- Bearing between an aluminium piston and an anodised oval bore. It carries side load and stops the piston from rolling.
- Bore: 24 x 42 mm, arcs R9 and R34.5, H11.
- Seat in the piston: 7.2 mm wide, floor 1.4 mm inside the bore wall; in its middle a groove 2 mm wide, 2.4 mm inside the wall.
- At each apex the seat is interrupted by a pocket 12.6 mm across and 5.1 mm along the stroke.
- The piston's rim, 0.4 mm inside the wall, must never touch.
- Load: 94 N sideways, and 0.8 N m of roll, which may not exceed 1.5 degrees each way.
- 1 m/s over 100 mm, greased.
- One per cylinder, 6,000 a year.

Roll decides the fit. The bore's best lever against it, where flank and apex arcs meet, is 10.6 mm. With 0.04 mm of play a side the piston rolls 0.2 degrees, and with the largest H11 bore 0.12/10.6 = 0.65 degrees.

Acetal slides well on anodised aluminium and moulds closely enough for a thin ring. It is injection-moulded to the oval shape, so it lies in its seat without strain. A 1.5 mm split in one flank lets it spring over the piston.

The band is 7 mm wide and about 1.35 mm thick beside its rib. Its outer face is crowned by 0.04 mm, so the edges don't dig in when side load tilts the piston; the mould parts on that crown. Inside, a rib 1.2 mm wide reaches into the middle groove. It stiffens the band where it bridges the pockets.

The radius of 0.3 mm at the rib's root sets the rib's width, as it has to clear the groove's edges. With the band slid the 0.1 mm to the end of its seat, a 1.2 mm rib leaves (2 - 1.2)/2 - 0.1 = 0.3 mm, room for the radius. A 1.7 mm rib would leave only (2 - 1.7)/2 = 0.15 mm even when centred. Its radii would ride on those edges and lift the band 0.04 mm, which is all its play, and 0.13 mm at the end of its seat, so that it would bind in the bore.

0.8 N m presses each side with 0.8/(2 x 0.0106) = 38 N. Wear under that and the 94 N is to be tested.

The model, in build123d:

```python
"""Guide band."""

import math
from build123d import *

BORE_W, BORE_H, APEX_R = 24, 42, 9
APEX_Y = BORE_H / 2 - APEX_R
FLANK_R = (APEX_Y**2 + BORE_W**2 / 4 - APEX_R**2) / (BORE_W - 2 * APEX_R)
FLANK_X = FLANK_R - BORE_W / 2
FLANK_ANGLE = math.atan2(APEX_Y, FLANK_X)
BAND_W = 7
BAND_GAP = 0.04
BAND_SEAT = 1.4
BAND_CROWN = 0.04
BAND_SPLIT = 1.5
RIB_W = 1.2  # keeps the radii at its root off the edges of the piston's groove
RIB_TOP = 2.3
RIB_R = 0.3


def section(points):
    """A half section in the XZ plane, through (x, z) points."""
    return Face(Wire.make_polygon([(x, 0, z) for x, z in points]))


def round_oval(profile):
    """A section in the XZ plane, with x = 0 on the bore's wall and +x outward, carried once round the oval."""
    flank = math.degrees(FLANK_ANGLE)
    arcs = [((-FLANK_X, 0), FLANK_R, -flank, 2 * flank), ((0, APEX_Y), APEX_R, flank, 180 - 2 * flank)]
    with BuildPart(mode=Mode.PRIVATE) as ring:
        for half in (0, 180):
            for centre, radius, start, span in arcs:
                place = Rot(0, 0, half) * Pos(*centre) * Rot(0, 0, start)
                revolve(place * Pos(radius, 0) * profile, Axis(place.position, (0, 0, 1)), span)
    return ring.part


half = [(-BAND_GAP - BAND_CROWN, BAND_W / 2), (BAND_CROWN - BAND_SEAT, BAND_W / 2), (-BAND_SEAT, RIB_W / 2), (-RIB_TOP, RIB_W / 2)]
tee = section([(-BAND_GAP, 0), *half, *[(x, -z) for x, z in reversed(half)]])
ring = round_oval(tee.fillet_2d(RIB_R, tee.vertices().filter_by(lambda v: abs(v.X + BAND_SEAT) < 0.01)))
with BuildPart() as band:
    add(ring)
    with Locations((BORE_W / 2, 0)):  # split, so that it springs over the piston
        Box(BORE_W / 2, BAND_SPLIT, 2 * BAND_W, mode=Mode.SUBTRACT)

result = band.part
```
